- Upper body of a pool robot: covers the works, closes the suction room and passes the lifting load to the frame.
- Datum: the vertical outlet axis; y rearward, z up, roller axes at z 102.
- Frame posts for 4.8 mm screws: x ±176, at y −129, z 206 and y 129, z 184.
- Frame tub, 3 mm walls: ±166 by ±146 outside at z 200, ends leaning out 7.5°. Little water may pass its rim.
- Rollers: y ±183, radius 45.
- Side panels meet the shell on an arch, z 170 in the middle, 103 at y ±230.
- Two filter cartridges, 206 × 52 mm, lift out along the tub's lean, centred at y ±115, z 250.
- Outlet duct: 76.6 mm. Its cover takes two 4.2 mm screws at x ±61, y −54, z 273, and keeps down the lid's latch, which slides 5 mm along y on the shell at z 274 against a 6 mm spring.
- Floating cable: an 18 mm bush snaps in at x 102, y −5; below it a 7 mm lead carries a plug and a 30 mm nut.
- Two shoulder panels, held by the front frame screws, and a hatch over the rear filter lie in the shell's skin. Their hooks catch ledges at x ±176, y −18.6, z 241 and at x ±105, y 115, z 224.
- Lid pins: 3 mm, at x ±115, y −194.5, z 195.
- Handle legs at x ±131, raked 40°, with the grip at y 168; 250 N.
- Sun and pool water; 30,000 yearly.

ASA keeps its colour and toughness in sun, and one 3 mm moulding replaces a frame of panels.

The outside is a dome, cut by the side arches and by a mouth at each end for the rollers. Four wells reach down to the frame's posts with 2.5 mm floors, so the screws clamp short, stiff seats. Lifting loads the rear pair most, about 145 N each.

A skirt hangs inside the tub's walls, 6 mm below the shell's inner face and with 0.2 mm of play. It makes a long, narrow leak path without a gasket. Both filter openings, 210 × 54 mm, lie inside it.

The handle's seats are hollows with 3 mm floors square to its raked legs, so its screws pull straight. The hinge ears run on as ribs over and under the wall. An 8 mm slot joins the outlet to the 18 mm cable hole, so the cable's nut, too wide for that hole, can pass with the plug through the larger opening.

CAD program (FreeCAD, mm):

```python
"""Shell."""

import math
import FreeCAD as App
import Part
from FreeCAD import Vector

WALL = 3
DRAFT = 1
COVE = WALL / 2
SEAM = 0.4  # gap between covers
SHELL_ROWS = [(-225, 85, 3, 12, 0, 0), (-223, 125, 3, 12, 1, 0), (-221, 163, 3, 14, 4, 0), (-182, 203, 3, 17, 8, 0), (-131, 240, 6, 22, 10, 0), (-68, 271, 11, 27, 11, 0), (0, 280, 19, 32, 13, 0),
              (74, 272, 30, 33, 13, 3), (138, 248, 36, 31, 6, 13), (183, 207, 23, 24, 2, 14), (218, 166, 5, 15, 1, 4), (221, 125, 3, 12, 1, 0), (223, 85, 3, 12, 0, 0)]
SHELL_HALF, SHELL_HUB_Z = 215, 100
ARCH = [(-230, 103), (-135, 135), (-60, 162), (0, 170), (60, 162), (135, 135), (230, 103)]  # seam between shell and side panel
MOUTH_HALF, MOUTH_Z = 198, 149
POST_X, POST_Y, POST_FRONT_Z, POST_REAR_Z = 176, 129, 206, 184  # the four shell screws
RECESS = 1.4
SHOULDER_OUTLINE = [(176, -151), (190, -143), (196, -120), (198, -80), (197, -36), (191, -18), (176, -12), (155, -16), (141, -31), (143, -62), (150, -105), (155, -135), (163, -147)]
SHOULDER_HOOK, HATCH_HOOK_Z = (176, -18.6, 241), 224  # lower edges of the ledges that the hooks catch
BAY_HALF, BAY_Y0, BAY_Y1, BAY_LAP = 105, 88, 142, 3  # openings over the filters, inside the tub's rim, and the lap of their covers
CABLE_HOLE, CABLE_HOLE_D, CABLE_SLOT = (102, -5), 18, 8
GRIP_HALF = 96
HINGE_Y = -194.5
HINGE_Z = 195
HINGE_X = 115
HINGE_EAR = 2
HINGE_PIN_D = 3
HINGE_EAR_R = 3.9
HINGE_WINDOW_Y = HINGE_Y + 9.65
HINGE_RIB_Y = -161
GRILLE_R = 35
DUCT_D = 76.6
COVER_SCREW, COVER_SEAT_Z = (61, -54), 273
LATCH_REAR = -45
LATCH_Z = 274
SPRING_D = 6
SPRING_Y = -53
SPRING_Z = 279
SPRING_PLAY = 0.2
SPRING_BED = 13
HANDLE_Y, HANDLE_Z, HANDLE_RAKE = 168, 277, 40
HANDLE_SCREW_X, HANDLE_SCREW_Z, HANDLE_SEAT = 131, 11, -66
FLOOR_Z, FRAME_HALF, FRAME_END, LEAN = 68, 164.5, 129, 7.5
SKIRT_GAP = 0.2
SKIRT_DEPTH = 6
SKIRT_INSIDE = [(161.1, -144), (161.1, 141.7), (105, 144), (40, 145.3)]
SIDES = (-1, 1)


def slope(degrees):
    return math.tan(math.radians(degrees))


def pegs(spots, z0, z1, d, draft=DRAFT):
    """Round bosses or holes, d across at z0, narrowing toward z1 by the draft."""
    height = abs(z1 - z0)
    way = Vector(0, 0, math.copysign(1, z1 - z0))
    if draft:
        return [Part.makeCone(d / 2, d / 2 - height * slope(draft), height, Vector(x, y, z0), way) for x, y in spots]
    return [Part.makeCylinder(d / 2, height, Vector(x, y, z0), way) for x, y in spots]


def neighbours(points):
    """Each point of a closed outline, between the one before and the one after."""
    return zip(points[-1:] + points[:-1], points, points[1:] + points[:1])


def ring(points, r=0):
    """A closed polygon with its corners rounded by r."""
    if not r:
        return Part.makePolygon(points + points[:1])
    corners = []
    for a, p, b in neighbours(points):
        u, v = (a - p).normalize(), (b - p).normalize()
        half = u.getAngle(v) / 2
        reach = r / math.tan(half)
        corners.append((p + u * reach, p + (u + v).normalize() * (r / math.sin(half) - r), p + v * reach))
    edges = []
    for corner, following in zip(corners, corners[1:] + corners[:1]):
        edges += [Part.Arc(*corner).toShape(), Part.makeLine(corner[2], following[0])]
    return Part.Wire(edges)


def prism(points, z0, z1, draft=0, r=0):
    """Extrudes an anticlockwise outline from z0 to z1, narrowing by the draft."""
    base = [Vector(x, y, z0) for x, y in points]
    rise = Vector(0, 0, z1 - z0)
    if not draft:
        return Part.Face(ring(base, r)).extrude(rise)
    less = abs(z1 - z0) * slope(draft)
    end = []
    for a, p, b in neighbours(base):
        m = (p - a).normalize().cross(Vector(0, 0, 1))
        n = (b - p).normalize().cross(Vector(0, 0, 1))
        end.append(p + rise - (m + n) * (less / (1 + m.dot(n))))
    return Part.makeLoft([ring(base, r), ring(end, r - less if r else 0)], True, True)


def blocks(spans, z0, z1, draft=DRAFT, r=0):
    """Rectangular pads, ribs or pockets (x0, x1, y0, y1), full size at z0, with corners of radius r."""
    solids = []
    for xa, xb, ya, yb in spans:
        x0, x1, y0, y1 = min(xa, xb), max(xa, xb), min(ya, yb), max(ya, yb)
        solids.append(prism([(x0, y0), (x1, y0), (x1, y1), (x0, y1)], z0, z1, draft, r))
    return solids


def both(x, y):
    return [(-x, y), (x, y)]


def fair(points, steps=2):
    """Points on the cubic B-spline that the given points control."""
    p = [points[0] * 2 - points[1], *points, points[-1] * 2 - points[-2]]
    spots = [(k, j / steps) for k in range(len(points) - 1) for j in range(steps)] + [(len(points) - 2, 1)]
    return [(p[k] * (1 - t) ** 3 + p[k + 1] * (3 * t ** 3 - 6 * t * t + 4) + p[k + 2] * (1 + 3 * t * (1 + t - t * t)) + p[k + 3] * t ** 3) / 6 for k, t in spots]


def lofted(net, inset):
    """The solid under a skin that is lofted through arched sections; inset moves the skin inward, along its normal."""
    grid = list(zip(*(fair(list(column)) for column in zip(*(fair(row) for row in net)))))
    sections = []
    for i, row in enumerate(grid):
        before, after, chord = grid[max(i - 1, 0)], grid[min(i + 1, len(grid) - 1)], row[-1] - row[0]
        square = chord.cross(row[len(row) // 2] - row[0]).normalize()
        points = []
        for j, point in enumerate(row):
            ahead = after[j] - before[j] if 0 < i < len(grid) - 1 else square * square.dot(after[j] - before[j])
            ahead = ahead * math.copysign(1, ahead.dot(square))
            points.append(point + (row[min(j + 1, len(row) - 1)] - row[max(j - 1, 0)]).cross(ahead).normalize() * inset)
        curve = Part.BSplineCurve()
        curve.interpolate(Points=points, Parameters=[float(j) for j in range(len(points))])
        sections.append(Part.Wire([curve.toShape(), Part.makeLine(points[-1], points[0])]))
    return Part.makeLoft(sections, True, False, False, 8)


def shell_skin(inset=0):
    net = []
    for y, z, crown, radius, tuck, hollow in SHELL_ROWS:
        way = Vector(0, y, z - SHELL_HUB_Z)
        reach = way.Length
        way.normalize()
        edge = reach - crown
        side = lambda r, less=0: (SHELL_HALF - way.z * r / 65 - (max(way.z * r - 50, 0) / 40) ** 2 - less, r)
        corner = side(edge, tuck)
        top = lambda x, less=0: (x, reach - crown * (x / corner[0]) ** 2 - less)
        flat = corner[0] - radius
        half = [side(30), side((30 + edge - radius) / 2), side(edge - radius, tuck / 8), corner, top(flat, hollow), top(flat * 0.75), top(flat * 0.4)]
        net.append([Vector(x, 0, SHELL_HUB_Z) + way * r for x, r in half + [(0, reach)] + [(-x, r) for x, r in half[::-1]]])
    return lofted(net, inset)


def beneath(solids, inset):
    """What lies of each solid under the skin at an inset."""
    skin = shell_skin(inset)
    return [solid.common(skin) for solid in solids]


def under_arch():
    points = [Vector(-230, y, z) for y, z in ARCH]
    curve = Part.BSplineCurve()
    curve.interpolate(Points=points)
    sides = Part.makePolygon([points[-1], Vector(-230, ARCH[-1][0], 40), Vector(-230, ARCH[0][0], 40), points[0]])
    return Part.Face(Part.Wire([curve.toShape()] + sides.Edges)).extrude(Vector(460, 0, 0))


def mirrored(points, side):
    return [(side * x, y) for x, y in points[::side]]


def shoulder(side):
    """The shoulder panel's plan, grown by the seam and raised through the shell."""
    points = [Vector(x, y, 160) for x, y in mirrored(SHOULDER_OUTLINE, side)]
    points = [p + (b - a).normalize().cross(Vector(0, 0, 1)) * SEAM for a, p, b in neighbours(points)]
    curve = Part.BSplineCurve()
    curve.interpolate(Points=points, PeriodicFlag=True)
    return Part.Face(Part.Wire([curve.toShape()])).extrude(Vector(0, 0, 140))


HANDLE_PLACE = App.Placement(Vector(0, HANDLE_Y, HANDLE_Z), App.Rotation(Vector(1, 0, 0), 90 - HANDLE_RAKE))
HANDLE_SEATS = [HANDLE_PLACE.multVec(Vector(sx * HANDLE_SCREW_X, HANDLE_SEAT, sz * HANDLE_SCREW_Z)) for sx in SIDES for sz in SIDES]
HATCH_PLAN = (-BAY_HALF - BAY_LAP, BAY_HALF + BAY_LAP, BAY_Y0 - BAY_LAP, BAY_Y1 + BAY_LAP)


def well(spots, floor, d):
    """Cones that stand on a floor, d across there, and widen upward."""
    return pegs(spots, 290, floor, d + 2 * (290 - floor) * slope(DRAFT))


def handle_pocket(grow, floor):
    """The two hollows in which the handle's bosses seat, square to its legs."""
    above = Part.makeBox(400, 200, 200, Vector(-200, HANDLE_SEAT - floor, -100)).transformed(HANDLE_PLACE.toMatrix())
    pockets = blocks([(s * (HANDLE_SCREW_X - 8 - grow), s * (HANDLE_SCREW_X + 8 + grow), 108 - grow, 151 + grow) for s in SIDES], 262, 195, r=7 + grow)
    return [pocket.common(above) for pocket in pockets]


def mouth(side):
    points = [(-MOUTH_HALF - 2, 80), (MOUTH_HALF + 2, 80), (MOUTH_HALF - 1, MOUTH_Z), (1 - MOUTH_HALF, MOUTH_Z)]
    return Part.Face(ring([Vector(x, side * 190, z) for x, z in points], 12)).extrude(Vector(0, side * 50, 0))


def hinge_ear(side):
    """Ear for the lid's pin. It runs on as a rib over and under the shell's wall, where a second rib crosses it."""
    x0, x1, low, high = side * (HINGE_X - HINGE_EAR), side * (HINGE_X + HINGE_EAR), HINGE_Z - HINGE_EAR_R, HINGE_Z + 24
    # the upper edge runs down until it meets the round end
    pin = Vector(-130, HINGE_Y, HINGE_Z)
    crest = Vector(-130, HINGE_RIB_Y, high)
    back = (Vector(-130, HINGE_Y - 2, HINGE_Z + HINGE_EAR_R - 0.6) - crest).normalize()
    aside = (pin - crest).cross(back).Length
    meet = crest + back * ((pin - crest).dot(back) - math.sqrt(HINGE_EAR_R ** 2 - aside ** 2))
    foot = pin - Vector(0, 0, HINGE_EAR_R)
    lines = Part.makePolygon([foot, Vector(-130, HINGE_Y + 16, low), Vector(-130, HINGE_RIB_Y, high - 6), crest, meet])
    arc = Part.Arc(meet, pin - Vector(0, HINGE_EAR_R, 0), foot).toShape()
    profile = Part.Face(Part.Wire(lines.Edges + [arc])).extrude(Vector(260, 0, 0))

    under = blocks([(side * (HINGE_X - WALL / 2), side * (HINGE_X + WALL / 2), HINGE_WINDOW_Y - 1, HINGE_RIB_Y + 1)], high, low - 1, 0.5)
    within = blocks([(-200, 200, HINGE_WINDOW_Y, 0)], 150, 250, 0)
    cross = blocks([(side * (HINGE_X - 30), side * (HINGE_X + 30), HINGE_Y + 19, HINGE_Y + 21.4)], high, HINGE_Z + 0.5, 0.5)
    ear = blocks([(x0, x1, HINGE_Y - 6, HINGE_RIB_Y + 1)], low - 1, high + 1, 0.5)[0]
    ear = ear.cut(beneath(within, 2.2))
    ear = ear.fuse(beneath(under, 1.5)).common(profile)
    return ear.fuse(beneath(cross, 1.8))


def tub(inset, bottom, top):
    """The frame's tub between two heights, whose end walls lean outward; its corners keep the wall's thickness."""
    sections = []
    for z in (bottom, top):
        x = FRAME_HALF - inset + (z - FLOOR_Z) * slope(0.6)
        y = FRAME_END - inset + (z - FLOOR_Z) * slope(LEAN)
        sections.append(ring([Vector(-x, -y, z), Vector(x, -y, z), Vector(x, y, z), Vector(-x, y, z)]))
    solid = Part.makeLoft(sections, True, True)
    return solid.makeFillet(WALL + COVE - inset, [edge for edge in solid.Edges if edge.BoundBox.ZLength > 1])


shell = shell_skin().cut(under_arch())
shell = shell.cut(shell_skin(WALL))
# the mouths for the brushes, at nose and tail
shell = shell.cut([mouth(s) for s in SIDES])
# recesses for the shoulder panels and the hatch
floor_skin = shell_skin(RECESS)
plans = [shoulder(s) for s in SIDES] + blocks([HATCH_PLAN], 160, 300, 0, 10)
shell = shell.cut([plan.cut(floor_skin) for plan in plans])
# wells for the four screws
shell = shell.fuse(beneath(well(both(POST_X, -POST_Y), POST_FRONT_Z, 19), 2.2))
shell = shell.cut(well(both(POST_X, -POST_Y), POST_FRONT_Z + 2.5, 14.4))
shell = shell.fuse(beneath(well(both(POST_X, POST_Y), POST_REAR_Z, 15.5), 1.5))
shell = shell.cut(well(both(POST_X, POST_Y), POST_REAR_Z + 2.5, 10.5))
shell = shell.cut(pegs(both(POST_X, -POST_Y) + both(POST_X, POST_Y), 215, 180, 5.4, 0))
# skirt that laps the tub's rim all round, and ledges for the hooks
skirt = tub(WALL + SKIRT_GAP, 195, 280)
skirt = skirt.cut(prism(SKIRT_INSIDE + mirrored(SKIRT_INSIDE, -1), 190, 285, 0.5))
skirt = skirt.cut(shell_skin(WALL).translated(Vector(0, 0, -SKIRT_DEPTH)))
hook_x, hook_y, hook_z = SHOULDER_HOOK
bay_y = (BAY_Y0 + BAY_Y1) / 2
ledges = blocks([(s * BAY_HALF, s * (BAY_HALF + 2.6), bay_y - 6, bay_y + 6) for s in SIDES], HATCH_HOOK_Z + 30, HATCH_HOOK_Z, 0.5)
ledges += blocks([(s * hook_x - 6, s * hook_x + 6, hook_y, hook_y + 2.6) for s in SIDES], hook_z + 30, hook_z, 0.5)
shell = shell.fuse(beneath([skirt] + ledges, 2.2))
shell = shell.cut(blocks([(s * hook_x - 4.8, s * hook_x + 4.8, hook_y - 3.6, hook_y) for s in SIDES], hook_z + 30, hook_z + 5, 0))
# seats for the handle
shell = shell.fuse(beneath(handle_pocket(2.5, WALL), 1.5))
shell = shell.cut(handle_pocket(0, 0))
shell = shell.cut(pegs([(p.x, p.y - WALL / 2 * math.sin(math.radians(HANDLE_RAKE))) for p in HANDLE_SEATS], 250, 200, 5.9, 0))
# ears for the lid's pins, and windows into which its feet swing
for s in SIDES:
    shell = shell.cut(blocks([(s * (GRIP_HALF - 0.4), s * 130.2, -203.3, HINGE_WINDOW_Y)], 205, 165, 0))
    shell = shell.fuse(hinge_ear(s))
    shell = shell.cut(Part.makeCylinder(HINGE_PIN_D / 2, 2 * HINGE_EAR + 2, Vector(s * (HINGE_X - HINGE_EAR - 1), HINGE_Y, HINGE_Z), Vector(s, 0, 0)))
# filter openings, outlet, and the cable's hole with the slot by which its plug and nut pass through the outlet
shell = shell.cut(blocks([(-BAY_HALF, BAY_HALF, s * BAY_Y0, s * BAY_Y1) for s in SIDES], 290, 200, 0, 4))
shell = shell.cut(pegs([(0, 0)], 290, 250, DUCT_D + 0.2, 0))  # the narrow gap round the duct lets the air out
shell = shell.cut(pegs([CABLE_HOLE], 290, 250, CABLE_HOLE_D, 0))
shell = shell.cut(blocks([(GRILLE_R, CABLE_HOLE[0], CABLE_HOLE[1] - CABLE_SLOT / 2, CABLE_HOLE[1] + CABLE_SLOT / 2)], 290, 250, 0))
# bosses for the outlet cover, rails for the latch, post and bed for its spring
shell = shell.fuse(pegs(both(*COVER_SCREW), 267.5, COVER_SEAT_Z, 9))
shell = shell.fuse(pegs(both(*COVER_SCREW), 267.5, 259, 9))
shell = shell.cut(pegs(both(*COVER_SCREW), COVER_SEAT_Z, 261, 3.5, 0.5))
rails = blocks([(x - 1.2, x + 1.2, -70, LATCH_REAR - 3) for x in (-17, 17)], 262, LATCH_Z)
rails += blocks([(-3.4, 3.4, SPRING_Y - 0.3, SPRING_Y + 4)], 262, SPRING_Z + 4)
rails += blocks([(-1.2, 1.2, SPRING_Y - SPRING_BED, SPRING_Y + 1)], 262, SPRING_Z - SPRING_D / 2 - SPRING_PLAY)
rail_skin = shell_skin(1.5)
shell = shell.fuse([rail.cut(rail_skin) for rail in rails])

result = shell.removeSplitter()
Part.show(result)
```
